The ring round a vane pump's rotor drives the vanes in and out twice a turn. Angles run from the middle of an inlet port, in the direction of rotation.

- Rotor: radius 40 mm, width 44.95 ±0.005. Side play must be 0.04 to 0.06.
- Twelve vanes, 30° apart, free to follow tip radii from 40.5 to 45. A vane's centre of mass lies 7.0 mm inside its tip, and at start only centrifugal force holds it out.
- Plates on both sides: inlet ports at 0° and 180°, outlet ports at 90° and 270°, each spanning 54°.
- Two 6 mm pins at 90° and 270°, and two M5 screws at -45° and 135°, pass through at radius 51.
- The ring passes a 114.35 housing bore and then stands in a room 126 across. Inlet oil surrounds it there and should also enter through it.
- Inside pressure is 172 bar in the outlet zones; the ring must be free to swell.

Hardened vane tips slide on this bore under load, so the ring is bearing steel 100Cr6, turned from tube, drilled, milled for track and windows, hardened and ground. Its width of 45.00 ±0.005 mm gives the side play.

The track rises and falls over the 54° of the ports and dwells for 36° between them, more than the vane pitch. A harmonic ramp keeps the acceleration low: 2.25 mm x (180/54)² = 25 mm times speed squared. The vane's centre of mass at 33.5 mm offers more, so about three quarters of the centrifugal force is used.

The screws pass at the small radius, where the wall is thickest. The pin holes are 0.3 mm wide of the pins and lie 0.1 mm inward, which centres the ring at rest and leaves 0.25 mm to swell.

Two oval windows, about 18 x 7.6 mm, admit oil at mid-width. Their long axis follows the hoop stress, which lowers the peak at their edges.

The part in CadQuery (millimetres):

```python
"""Front cam ring."""

from math import cos, pi, radians, sin
import cadquery as cq


class FRONT:
    hand, d, width, minor, major, window = 1, 114.25, 45, 40.5, 45, [(12, 0, 2.2), (0, 5.5, 17)]  # cam ring
    bolt_r, screw, pin = 51, 5, 6


RAMP = 54
SCREW_PLAY = 0.5
RING_PLAY, RING_INSET = 0.3, 0.1  # the ring's pin holes lie inward: the pins centre it at rest and let it swell under pressure


def polar(r, angle):
    return r * cos(radians(angle)), r * sin(radians(angle))


def pin_places(c, inset=0.0):
    return [polar(c.bolt_r - inset, angle) for angle in (90, 270)]


def screw_places(c, count=2):
    """The plates have four holes, so that ring, rotor and vanes can be turned over for the other hand of rotation."""
    return [polar(c.bolt_r, -45 * c.hand + 360 / count * i) for i in range(count)]


def cam_radius(c, angle):
    """Harmonic rise over the suction port, dwell, harmonic fall over the delivery port, dwell."""
    from_minor = abs((angle * c.hand + 135) % 180 - 90)
    u = min(max((from_minor - 45) / RAMP + 0.5, 0), 1)
    return c.minor + (c.major - c.minor) * (1 - cos(pi * u)) / 2


def cam_track(c):
    def at(angle):
        return polar(cam_radius(c, angle), angle)
    track = cq.Workplane("XY").moveTo(*at(-RAMP / 2))
    for port in range(0, 360, 90):
        start, end = port - RAMP / 2, port + RAMP / 2
        track = (
            track
            .spline([at(start + RAMP * i / 18) for i in range(1, 19)],
                    tangents=[polar(1, start + 90), polar(1, end + 90)], includeCurrent=True)
            .threePointArc(at(port + 45), at(start + 90))
        )
    return track.close()


c = FRONT

# for suction; oval, and long in the way of the hoop stress
(half_length, _, end_r), (_, half_height, side_r) = c.window
window = (
    cq.Workplane("YZ", origin=(-c.d, 0, c.width / 2))
    .polyline([(half_length, 0), (0, half_height), (-half_length, 0), (0, -half_height)])
    .close()
    .extrude(2 * c.d)
    .edges("|X and (>Y or <Y)").fillet(end_r)
    .edges("|X and (>Z or <Z)").fillet(side_r)
)

ring = (
    cq.Workplane("XY")
    .circle(c.d / 2)
    .extrude(c.width)
    .cut(cam_track(c).extrude(c.width))
    .faces(">Z").workplane(origin=(0, 0, c.width))
    .pushPoints(pin_places(c, RING_INSET)).hole(c.pin + RING_PLAY)
    .pushPoints(screw_places(c)).hole(c.screw + SCREW_PLAY)
    .cut(window)
)

result = ring
```
